Under the 8 mm floor of a robot's turret hangs a plate with a motor, which must be drawn up to 2.5 mm either way to tension a toothed belt against 460 N, by hand from above through a 9 mm access hole. From the floor's lower face, its bore is 10.5 mm wide up to 2 mm and 8 mm wide from there to the top; the 8 mm plate lies against that face with a slot 5.1 mm wide, square to the sliding direction, whose end centres lie 3.75 mm to one side of the bore's axis and 1.25 mm to the other. Two clamp screws hold the plate afterwards, the part must not fall out when they are loose, and at two per robot 600 are needed a year.

Turning a pin that stands 2.5 mm off the axis moves the plate 2.5 mm each way in half a turn. The cross slot takes up the pin's sideways path.

The body is 7.95 mm in diameter and turns in the 8 mm bore. A 10 mm collar, 1.8 mm thick, lies in the wider part of the bore. It is trapped between floor and plate, so the piece can't drop out. A 2 mm collar would fill the 2 mm deep recess with no play: made 0.1 mm too thick, it would hold the plate off the floor and bind as the clamp screws are tightened. The 0.2 mm of play allows for that and for a recess 0.1 mm too shallow.

The pin is 4.9 mm thick and 5 mm long and stays within the collar's outline, so the whole part comes from one 10 mm bar. With 460 N acting 2.5 mm from its root, bending is 1,150 / 11.5 = 100 MPa, which 303 stainless bears. The pin is milled after turning, and so is a screwdriver slot 1.6 mm wide and 2 mm deep. Turning it takes at most 460 N × 2.5 mm = 1.2 N m, plus friction.

The model, in build123d:

```python
"""Belt eccentric."""

from build123d import *

FLOOR_T = 8
DRIVE_TRAVEL = 2.5
ECCENTRIC_D = 8
ECCENTRIC_PIN = 5
COLLAR_T = 2        # depth of the recess in the floor
COLLAR_PLAY = 0.2   # the collar is this much thinner, so that it never holds the plate off the floor
CUT = Mode.SUBTRACT


def rounded(*corners):
    """A polygon of corners (x, y) or (x, y, radius)."""
    with BuildSketch() as shape:
        Polygon(*[c[:2] for c in corners], align=None)
        for x, y, r in (c for c in corners if len(c) == 3):
            fillet(shape.vertices().sort_by_distance((x, y, 0))[0], r)
    return shape.sketch


def oblong(x0, y0, x1, y1, r=0):
    return rounded(*[(x, y, r) if r else (x, y) for x, y in ((x0, y0), (x1, y0), (x1, y1), (x0, y1))])


def discs(d, *places):
    with BuildSketch() as shape:
        with Locations(*(places or [(0, 0)])):
            Circle(d / 2)
    return shape.sketch


def half_section(corners):
    """The half section of a round piece in the XZ plane, from corners (diameter, z) or (diameter, z, chamfer)."""
    with BuildSketch(Plane.XZ) as shape:
        Polygon(*turned_points(corners), align=None)
    return shape.sketch


def turned_points(corners):
    spots, points = [Vector(c[0] / 2, c[1]) for c in corners], []
    for k, (corner, here) in enumerate(zip(corners, spots)):
        if len(corner) == 2:
            points.append(here)
        else:
            points += [here + (spots[n % len(spots)] - here).normalized() * corner[2] for n in (k - 1, k + 1)]
    return [(p.X, p.Y) for p in points]


ECCENTRIC_COLLAR, ECCENTRIC_PIN_L, DRIVER_SLOT = ECCENTRIC_PIN + 2 * DRIVE_TRAVEL, 5, (1.6, 2)
ECCENTRIC_SECTION = [(0, -ECCENTRIC_PIN_L), (ECCENTRIC_COLLAR, -ECCENTRIC_PIN_L), (ECCENTRIC_COLLAR, COLLAR_T - COLLAR_PLAY), (ECCENTRIC_D - 0.05, COLLAR_T - COLLAR_PLAY), (ECCENTRIC_D - 0.05, FLOOR_T, 0.4), (0, FLOOR_T)]

width, deep = DRIVER_SLOT
with BuildPart() as part:
    revolve(half_section(ECCENTRIC_SECTION), Axis.Z)
    extrude(discs(ECCENTRIC_COLLAR + 2) - discs(ECCENTRIC_PIN - 0.1, (0, -DRIVE_TRAVEL)), -ECCENTRIC_PIN_L, mode=CUT)
    extrude(Pos(Z=FLOOR_T) * oblong(-width / 2, -ECCENTRIC_D, width / 2, ECCENTRIC_D), -deep, mode=CUT)

result = part.part
```
